In a thin-walled robot body, cross plates meet the side walls and the floor or roof. A small block in each corner ties the three together.

Datum: the corner where wall, cross plate and floor (or roof) meet.
- One M3 screw comes through the floor or roof, 6 mm from the wall and 5 mm from the cross plate. It reaches 4.5 to 6 mm into the block.
- One M3 bolt runs through the 1 mm cross plate, 6 mm from the wall and 15 mm from the floor or roof. It also holds a second block on the plate's other face; the bolt is 25 mm long with a 2.4 mm nut.
- The block is bonded to the wall, as no screw holds it there.
- Room: 13 mm from the wall, 14 from the cross plate, 27 from the floor or roof.
- Load: 150 N pull on the screw.
- 32 a year, all alike for every corner.

One shape has to serve left and right, floor and roof, so both holes lie on the block's middle planes: it can be turned to any corner. That makes it 12 mm wide and 10 thick, twice the screw's distances from wall and plate.

A 20 mm length puts the cross hole 15 mm from the tapped end and still leaves 3.3 mm of metal beyond it. It also gives a 10 × 20 mm face to bond to the wall.

The M3 thread is 7.5 mm deep, so the longest screw stops 1.5 mm short of its end. The drill goes on to 9.5 mm and stays 3.8 mm clear of the cross hole.

Two blocks and the plate make 21 mm; with the nut that is 23.4, within the 25 mm bolt.

6061-T6 bar is sawn to length, drilled and tapped. No face needs milling.

The model, in CadQuery:

```python
"""Corner block. The origin is the middle of its tapped end, which lies against the floor or roof; the block runs toward -z.

The corner of wall, cross plate and floor or roof is at x = 6 or -6, y = 5 or -5, z = 0.
"""

import cadquery as cq

M3_CLEAR = 3.4
BLOCK_W, BLOCK_T, BLOCK_H, BLOCK_BOLT, BLOCK_THREAD = 12, 10, 20, 15, 7.5  # corner block

result = (
    cq.Workplane("XY")
    .rect(BLOCK_W, BLOCK_T)
    .extrude(-BLOCK_H)
    .faces(">Z")
    .workplane(origin=(0, 0, 0))
    .hole(2 * 1.5, BLOCK_THREAD)
    .faces(">Z")
    .workplane(origin=(0, 0, 0))
    .hole(2 * 1.25, BLOCK_THREAD + 2)
    .faces(">Y")
    .workplane(origin=(0, 0, -BLOCK_BOLT))
    .hole(M3_CLEAR)
)
```
